This piece turns on a robot arm's waist drive and carries the upper arm. Heights are from the bench, x is forward of the waist axis.

- Below: a 70 mm hub, its face at 90, with six M4 screws on a 62 circle at 0, ±45, ±135 and 180°, a 4 mm pin on it at 90°, and a 26 mm boss 5 high. Cables rise through it and leave to the right.
- A loose stop ring needs a driver at the rear, 16° wide, out to 45.2 mm radius, at height 88 to 94. It turns inside the base's 91 mm bore, whose rim is at 93.
- Shoulder axis: x 40, height 160. A gear (flange 79, body 63, eight M4 on 70) seats 44 left of centre, a bearing stub (flange 70, pilot 48, four M4 on 57) 49 right. The arm between them is 74 wide.
- Motor: 40 mm square, 102 long, across x -20, height 121; it slides 1 mm each way. Its plate is held on the left by two M4, at x -6, height 148 and x 8, height 106.
- Under the stub's flange: a steel stop dog in an 8 mm wide slot, 30.5 from the shoulder axis, which takes the shoulder's torque at the end of its travel, and a hole for a 4 mm gauge pin, 29 from the axis.
- Small parts: a cover each side, with an M3 at x 25, height 113; on the right an M3 for a cable clamp at x 20, height 124, and an M4 earth screw at x -3, height 152.

Peak torque is 70 N m at the shoulder, 82 at the waist. Weight here loads no motor at rest. We need 150 a year.

The piece has to join two drives at right angles and hold gear and stub in line. Weight is free here, so I use grey iron, which is stiff and cheap. At 150 a year it is cast in sand, on its side, with 1.2° of draft from a parting in the middle. Cores form the fork and the motor tunnel.

The fork is 78 mm wide, which leaves the arm 2 mm a side. Each cheek is 12 mm thick and 86 mm across at the axis. The gear sinks 7 mm into its cheek, and the 5 mm behind it takes the M4 threads. At 70 N m each of the eight screws sees 70 / (8 x 0.035) = 250 N. Both seats are line-bored in one clamping.

The tunnel follows the motor's eight sides with 1.6 to 1.8 mm of room, for core shift and belt tension. The belt takes 1 mm of it, which leaves only 0.6 mm for core shift. A sand core can shift more, so each tunnel is tried with a gauge 1 mm larger all round than the motor, and ground where it sticks. Underneath, a 2 mm deep bore centres the hub, and the screw heads sit on 5 mm of metal. A lug on the collar drives the stop ring. Its end is milled to 45.2 mm radius, as that leaves only 0.3 mm to the base's bore. The face round the collar, at height 94, is milled too, as it turns 1 mm above the base's rim.

CAD program (build123d, mm):

```python
"""Shoulder."""

import math
from dataclasses import dataclass
from functools import cache
from build123d import *

PITCH = {2: 0.4, 2.5: 0.45, 3: 0.5, 4: 0.7, 5: 0.8, 6: 1.0, 8: 1.25}
CLEAR = {2: 2.4, 2.5: 2.9, 3: 3.4, 4: 4.5, 5: 5.5, 6: 6.6, 8: 9}
COUNTERBORE = {2: 4.3, 2.5: 5, 3: 6, 4: 8}
SUNK_HEAD = 2.24  # ISO 10642 head, in diameters
DRAFT = math.tan(math.radians(1.2))
SLIP = 0.04
DOWEL_PRESS = {3: 0.03, 5: 0.03, 10: 0.04}  # an H7 hole that grips an ISO 2338 h8 dowel is reamed so far under
LEAD_IN = 0.4
DOWN = (Align.CENTER, Align.CENTER, Align.MAX)
X, Y, Z = Vector(1, 0, 0), Vector(0, 1, 0), Vector(0, 0, 1)
FLIP = Rot(180, 0, 0)


@dataclass(frozen=True, eq=False)
class Holes:
    """Like holes. Each place is a mouth, with its z pointing out of the metal."""
    at: list
    d: float
    depth: float
    kind: str = "drilled"  # or "tapped", "reamed"
    through: bool = False
    counterbore: tuple = ()  # diameter, depth
    countersink: float = 0
    fine: float = 0

    @property
    def pitch(self):
        return self.fine or PITCH[self.d]

    @property
    def pilot(self):
        """Diameter and depth of the drill that goes before the tap or reamer."""
        if self.kind == "tapped":
            return self.d - self.pitch, self.depth + (0 if self.through else 3 * self.pitch)
        if self.kind == "reamed":
            return round(self.d - 0.2, 1), self.depth + (0 if self.through else 1.6)
        return self.d, self.depth

    def seats(self, lift=0):
        return [place * Pos(0, 0, lift) for place in self.at]


def tapped(at, d, depth, through=False, **more):
    return Holes(at, d, depth, "tapped", through, **more)


def clearance(at, d, depth, sunk=0, cone=False):
    return Holes(at, CLEAR[d], depth, through=True, counterbore=(COUNTERBORE[d], sunk) if sunk else (), countersink=round(SUNK_HEAD * d, 2) if cone else 0)


def dowelled(at, d, depth):
    return Holes(at, d - DOWEL_PRESS[d], depth, "reamed", True)


def facing(way, x, y, z):
    """A place on a face that looks that way."""
    return Plane((x, y, z), x_dir=Y if abs(way.X) > 0.5 else X, z_dir=way).location


def on_side(y, points):
    return [facing(Y if y > 0 else -Y, x, y, z) for x, z in points]


def spots(place, points):
    return [place * Pos(u, v) for u, v in points]


def turned(seats, *angles):
    return [seat * Rot(0, 0, angle) for seat, angle in zip(seats, angles)]


def polar(r, angle):
    return r * math.cos(math.radians(angle)), r * math.sin(math.radians(angle))


def ring(place, circle, count, first=0):
    return spots(place, [polar(circle / 2, first + 360 * k / count) for k in range(count)])


def corners(x, y):
    return [(x, y), (-x, y), (-x, -y), (x, -y)]


def level(z):
    return Pos(0, 0, z)


def radial(place, z, r, angle):
    return place * level(z) * Rot(0, 0, angle) * Rot(0, 90, 0) * level(r)


def origin_dot(seat):
    """Two of these stand in line across a joint at its zero."""
    return Holes([seat], 2, 0.8)


SHOULDER_OFFSET = 40
SHOULDER_HEIGHT = 160
BEARINGS = {"695": (5, 13, 4), "MR117": (7, 11, 3), "6802": (15, 24, 5), "6805": (25, 37, 7), "6004": (20, 42, 12), "6005": (25, 47, 12)}
DOWEL = (4, 16)


@dataclass(frozen=True)
class CupGear:
    """Cup-type strain wave unit with crossed roller bearing and input shaft; z = 0 is the flange's seat, the output looks to -z."""
    flange_d: float
    flange_t: float
    bolts: float
    bolt: float
    bolt_count: int
    grip: float
    body_d: float
    length: float
    out_d: float
    out_bolts: float
    out_bolt: float
    out_thread: float
    shaft_d: float
    shaft_end: float
    dowel: tuple  # two of them, between the output screws, carry the torque
    dowel_circle: float
    centre: float = 0  # a dowel of this diameter centres the link on the output
    bore: float = 0
    square: float = 0
    seats: tuple = ()  # steps of the input shaft: diameter, from z

    def bolt_ring(self, place):
        return ring(place, self.bolts, self.bolt_count, 180 / self.bolt_count)

    def out_ring(self, place, web=0):
        return ring(place * level(-self.length - web) * FLIP, self.out_bolts, 6)

    def out_dowels(self, place, web):
        """The h8 dowels are tight in the link, whose holes take an undersize reamer, and slide in the gear's H7 holes."""
        mouth = place * level(-self.length - web) * FLIP
        return [dowelled(at, d, web) for d, at in ((self.dowel[0], ring(mouth, self.dowel_circle, 2, 90)), (self.centre, [mouth])) if d]


GEAR_17 = CupGear(79, 10, 70, 4, 8, 5, 63, 29, 38, 27, 5, 9, 8, 20, (5, 16), 29, centre=10)


@dataclass(frozen=True)
class HollowDrive:
    """Hat-type strain wave unit and frameless motor round a cable tube; z = 0 is the hat's brim, the output looks to +z."""
    race_d: float
    race_h: float
    bolts: float
    bolt_count: int
    out_d: float
    height: float
    out_bolts: float
    out_bolt: float
    out_angles: tuple
    hat_d: float
    bearing: str
    bore: float
    track_d: float  # of the outer seal; the wave generator passes freely over it
    stator_d: float
    stator_bore: float
    hub_d: float
    hub_flange: float
    hub_h: float
    hub_sunk: float
    hub_boss: float
    tube_d: float
    tube_bore: float

    can_d = property(lambda s: s.stator_d + 12)
    shaft_d = property(lambda s: BEARINGS[s.bearing][0])
    bearing_d = property(lambda s: BEARINGS[s.bearing][1])
    bearing_w = property(lambda s: BEARINGS[s.bearing][2])
    top = property(lambda s: s.height + s.hub_h)
    lead_r = property(lambda s: s.stator_d / 2 - 3.5)
    head_r = property(lambda s: s.shaft_d / 2 + 8.5)

    def bolt_ring(self, place):
        return ring(place, self.bolts, self.bolt_count, 180 / self.bolt_count)

    def out_ring(self, place):
        return spots(place, [polar(self.out_bolts / 2, a) for a in self.out_angles])


DRIVE_20 = HollowDrive(90, 20, 84, 12, 70, 29, 62, 4, (0, 45, 135, 180, 225, 315), 48, "6805", 19, 22, 60, 37, 75, 2, 7, 0, 5, 16, 14)
CAN_FLANGE = 4
HUB_BOSS_D = 26
SERVO_W = 40
SERVO_CORNER = 7
LEDGE = (39, 50)
DRAG_R = 45.2
DRAG_LUG_HALF = 8
DRAG_LUG_ROOT = 2.5
LIMIT_R = 30.5
LIMIT_ANGLE = 270
GROOVE_W = 9
DOG_W = 8
DOG_FOOT = 10
DOG_FOOT_HALF = 20
DOG_ARC = (LIMIT_ANGLE - DOG_FOOT_HALF, LIMIT_ANGLE + DOG_FOOT_HALF)
ZERO_D = 4
ZERO_R = 29
ZERO_ANGLE = 90


def cheek_zero(stub):
    return Holes(ring(stub, 2 * ZERO_R, 1, ZERO_ANGLE), ZERO_D, DOG_FOOT, "reamed", True)


CHEEK_R = 43
CHEEK_IN = 39
CHEEK_OUT = 51
J2_AT, J2_MOTOR_AT = (SHOULDER_OFFSET, SHOULDER_HEIGHT), (-20, 121)
SHOULDER_LINE = [(*J2_AT, CHEEK_R), (-32, 178, -30), (-27, 128, 20), (-34, 108, 13), (-5, 145, 50)]
FORK_LINE = [(95, 112, 5), (95, 215, 5), (-60, 215, 5), (-60, 152, 5), (-9.5, 135, -12), (7.5, 117, -12), (23.5, 111, 4)]
DISC_R, DISC_Z, DISC_TOP, DISC_BEVEL, COLLAR_R, COLLAR_Z = 49.5, 94, 112, 7, 37.5, 88
SHOULDER_SEAT = LEDGE[1] + CAN_FLANGE + DRIVE_20.top
FORK_FLOOR, TUNNEL_ROOF, SCREW_FLOOR = 107, 147, 95
MOTOR_GAP, MOTOR_ROOM, MOTOR_ROOM_R, MOTOR_POCKET, MOTOR_POCKET_R = 1.8, 44, 11, 10, 4.5
CHANNEL_LINE, CHANNEL_END = [(9, 105, 4), (9, 115, 4), (-8, 115, 4), (-8, 105, 4)], 13
GEAR_SINK = 7
STUB_SINK = 2
J2_BELT_ANGLE = math.degrees(math.atan2(J2_AT[1] - J2_MOTOR_AT[1], J2_AT[0] - J2_MOTOR_AT[0]))
J2_GEAR = on_side(CHEEK_OUT - GEAR_SINK, [J2_AT])[0] * Rot(0, 0, 90 - J2_BELT_ANGLE)
J2_STUB = on_side(STUB_SINK - CHEEK_OUT, [J2_AT])[0] * Rot(0, 0, 90 + J2_BELT_ANGLE)
STUB_D = 70
STUB_PILOT = 48
STUB_BOLTS = 57
J1_OUT_FRONT = clearance([p for p in DRIVE_20.out_ring(level(FORK_FLOOR + 20)) if p.position.X > 0], 4, FORK_FLOOR + 20 - SHOULDER_SEAT, FORK_FLOOR + 20 - SCREW_FLOOR)
J1_OUT_REAR = clearance([p for p in DRIVE_20.out_ring(level(TUNNEL_ROOF)) if p.position.X < 0], 4, TUNNEL_ROOF - SHOULDER_SEAT, TUNNEL_ROOF - SCREW_FLOOR)
J1_PIN_AT = [polar(DRIVE_20.out_bolts / 2, 90)]
J1_PIN_HOLE = Holes([p * FLIP for p in spots(level(SHOULDER_SEAT), J1_PIN_AT)], DOWEL[0], 4.5, "reamed")
J2_GEAR_TAPS = tapped(GEAR_17.bolt_ring(J2_GEAR), 4, CHEEK_OUT - GEAR_SINK - CHEEK_IN, True)
J2_STUB_TAPS = tapped(ring(J2_STUB, STUB_BOLTS, 4, 45), 4, CHEEK_OUT - STUB_SINK - CHEEK_IN, True)
J2_PLATE_TAPS = tapped(on_side(CHEEK_OUT, [(-6, 148), (8, 106)]), 4, 7)
SHOULDER_COVER_AT = [(25, 113)]
SHOULDER_COVER_TAPS = [tapped(on_side(way * CHEEK_OUT, SHOULDER_COVER_AT), 3, 6) for way in (1, -1)]
SHOULDER_CLAMP = tapped(turned(on_side(-CHEEK_OUT, [(20, 124)]), 165), 3, 6)
SHOULDER_EARTH = tapped(turned(on_side(-CHEEK_OUT, [(-3, 152)]), -55), 4, 6)
SHOULDER_DOT = origin_dot(radial(level(0), DISC_Z + 2.5, DISC_R, -45))


def contour(circles, grow=0):
    """The face inside a line laid anticlockwise round (x, y, r) circles like a belt; a negative radius is a hollow."""
    circles = [(Vector(x, y), r + grow) for x, y, r in circles]
    normals = []
    for (a, ra), (b, rb) in zip(circles, circles[1:] + circles[:1]):
        normals.append(math.atan2((b - a).Y, (b - a).X) - math.acos((ra - rb) / (b - a).length))
    edges = []
    for k, (centre, r) in enumerate(circles):
        come, go = normals[k - 1], normals[k]
        sweep = (go - come) % math.tau if r > 0 else -((come - go) % math.tau)
        arc = [centre + Vector(math.cos(a), math.sin(a)) * r for a in (come, come + sweep / 2, go)]
        after, r_after = circles[(k + 1) % len(circles)]
        edges += [Edge.make_three_point_arc(*arc), Edge.make_line(arc[2], after + Vector(math.cos(go), math.sin(go)) * r_after)]
    return Face(Wire(edges))


def side(y):
    return Plane.XZ.offset(-y)


def prism(circles, y0, y1, grow=0, edge=0):
    with BuildPart() as solid:
        extrude(side(y0) * contour(circles, grow), y1 - y0, dir=Y)
        if edge:
            fillet([e for f in solid.faces().filter_by(Axis.Y) for e in f.edges()], edge)
    return solid.part


def drafted(circles, half, true_at=None):
    """A slab that tapers both ways from the parting at y = 0, and has the size of its outline at y = true_at."""
    with BuildPart() as solid:
        loft([side(y) * contour(circles, DRAFT * ((true_at or half) - abs(y))) for y in (-half, 0, half)], ruled=True)
    return solid.part


def rounded_square(at, width, r):
    return [(at[0] + x, at[1] + y, r) for x, y in corners(width / 2 - r, width / 2 - r)]


def sector(inner, outer, half):
    """Part of a ring, that many degrees each side of +x."""
    arcs = [[polar(r, a) for a in (-half, 0, half)] for r in (inner, outer)]
    return Face(Wire([Edge.make_line(arcs[0][0], arcs[1][0]), Edge.make_three_point_arc(*arcs[1]), Edge.make_line(arcs[1][2], arcs[0][2]), Edge.make_three_point_arc(*arcs[0][::-1])]))


def limit_groove(hub, ends, width=GROOVE_W):
    with BuildSketch(mode=Mode.PRIVATE) as groove:
        SlotArc(Edge.make_three_point_arc(*(polar(LIMIT_R, a) for a in (ends[0], sum(ends) / 2, ends[1]))), width)
    return hub * groove.face()


def dog_slot(stub):
    return limit_groove(stub, DOG_ARC, DOG_W + SLIP)


def half_section(points):
    return Plane.XZ * Face(Wire.make_polygon(points))


def drill(*tables):
    for holes in tables:
        with Locations(*holes.at):
            Cylinder(holes.d / 2, holes.depth, align=DOWN, mode=Mode.SUBTRACT)
            if holes.pilot[1] > holes.depth:
                Cylinder(holes.pilot[0] / 2, holes.pilot[1], align=DOWN, mode=Mode.SUBTRACT)
            if holes.counterbore:
                Cylinder(holes.counterbore[0] / 2, holes.counterbore[1], align=DOWN, mode=Mode.SUBTRACT)
        if holes.countersink:
            with Locations(*holes.seats(1)):
                Cone(1, holes.countersink / 2 + 1, holes.countersink / 2, align=DOWN, mode=Mode.SUBTRACT)


def bore(place, steps):
    """A stepped bore of (diameter, depth); a third number is the depth of a seat's mouth, which gets a lead-in."""
    for d, depth, *mouth in steps:
        with Locations(place):
            Cylinder(d / 2, depth, align=DOWN, mode=Mode.SUBTRACT)
        if mouth:
            with Locations(place * level(-mouth[0])):
                Cone(d / 2, d / 2 + LEAD_IN, LEAD_IN, align=DOWN, mode=Mode.SUBTRACT)


def fork_bores(at, inner, outer):
    """The seats of a size 17 gear in one cheek and of a stub in the other."""
    return [(on_side(outer, [at])[0], [(GEAR_17.flange_d + 1, GEAR_SINK), (GEAR_17.body_d, outer - inner, GEAR_SINK)]),
            (on_side(-outer, [at])[0], [(STUB_D + 1, STUB_SINK), (STUB_PILOT, outer - inner, STUB_SINK)])]


SHOULDER_BORES = [*fork_bores(J2_AT, CHEEK_IN, CHEEK_OUT), (level(COLLAR_Z) * FLIP, [(DRIVE_20.out_d, SHOULDER_SEAT - COLLAR_Z, 0), (HUB_BOSS_D + 1, 8), (22, 17)])]


@cache
def shoulder_skin(half=CHEEK_OUT):
    with BuildPart() as skin:
        add(drafted(SHOULDER_LINE, half, CHEEK_OUT))
        revolve(half_section([(0, COLLAR_Z), (COLLAR_R, COLLAR_Z), (COLLAR_R, DISC_Z), (DISC_R, DISC_Z), (DISC_R, DISC_TOP - DISC_BEVEL), (DISC_R - DISC_BEVEL, DISC_TOP), (0, DISC_TOP)]), Axis.Z)
        revolve(half_section([(COLLAR_R, COLLAR_Z), (2 * DISC_R, COLLAR_Z), (2 * DISC_R, DISC_Z), (COLLAR_R, DISC_Z)]), Axis.Z, mode=Mode.SUBTRACT)
    return skin.part


def collar_outline():
    """The collar, with the lug that drags the J1 stop ring."""
    with BuildSketch(mode=Mode.PRIVATE) as collar:
        Circle(COLLAR_R)
        add(Rot(0, 0, 180) * sector(COLLAR_R - 1, DRAG_R, DRAG_LUG_HALF))
        fillet(collar.vertices().filter_by_position(Axis.X, -COLLAR_R, 0), DRAG_LUG_ROOT)
    return collar.face()


def shoulder_fork():
    return prism(FORK_LINE, -CHEEK_IN, CHEEK_IN, edge=1.5)


def shoulder_room(reach=CHEEK_OUT):
    with BuildPart() as room:
        add(prism(motor_tunnel(J2_MOTOR_AT), -reach, reach))
        add(prism(CHANNEL_LINE, -reach, CHANNEL_END))
    return room.part


def motor_tunnel(at):
    """Follows the servo's eight sides, with room for the core's shift and for tensioning the belt."""
    long, short = SERVO_W / 2 - 2, SERVO_W / 2 - SERVO_CORNER - 1
    points = sorted(corners(long, short) + corners(short, long), key=lambda p: math.atan2(p[1], p[0]))
    return [(at[0] + x, at[1] + z, 2 + MOTOR_GAP) for x, z in points]


def motor_pocket(at, first=0):
    """Room for the two ears of a servo's flange."""
    ears, plain = rounded_square(at, MOTOR_ROOM, MOTOR_POCKET_R), rounded_square(at, MOTOR_ROOM, MOTOR_ROOM_R)
    return [(ears if k % 2 == first else plain)[k] for k in range(4)]


with BuildPart() as shoulder:
    add(shoulder_skin())
    extrude(level(COLLAR_Z) * collar_outline(), DISC_Z - COLLAR_Z, dir=Z)
    add(shoulder_fork(), mode=Mode.SUBTRACT)
    add(shoulder_room(), mode=Mode.SUBTRACT)
    add(prism(motor_pocket(J2_MOTOR_AT), CHEEK_OUT - MOTOR_POCKET, CHEEK_OUT), mode=Mode.SUBTRACT)
    for place, steps in SHOULDER_BORES:
        bore(place, steps)
    extrude(dog_slot(J2_STUB), DOG_FOOT, dir=Y, mode=Mode.SUBTRACT)
    drill(J1_OUT_FRONT, J1_OUT_REAR, J1_PIN_HOLE, J2_GEAR_TAPS, J2_STUB_TAPS, J2_PLATE_TAPS, *SHOULDER_COVER_TAPS, SHOULDER_CLAMP, SHOULDER_EARTH, cheek_zero(J2_STUB), SHOULDER_DOT)

result = shoulder.part
```
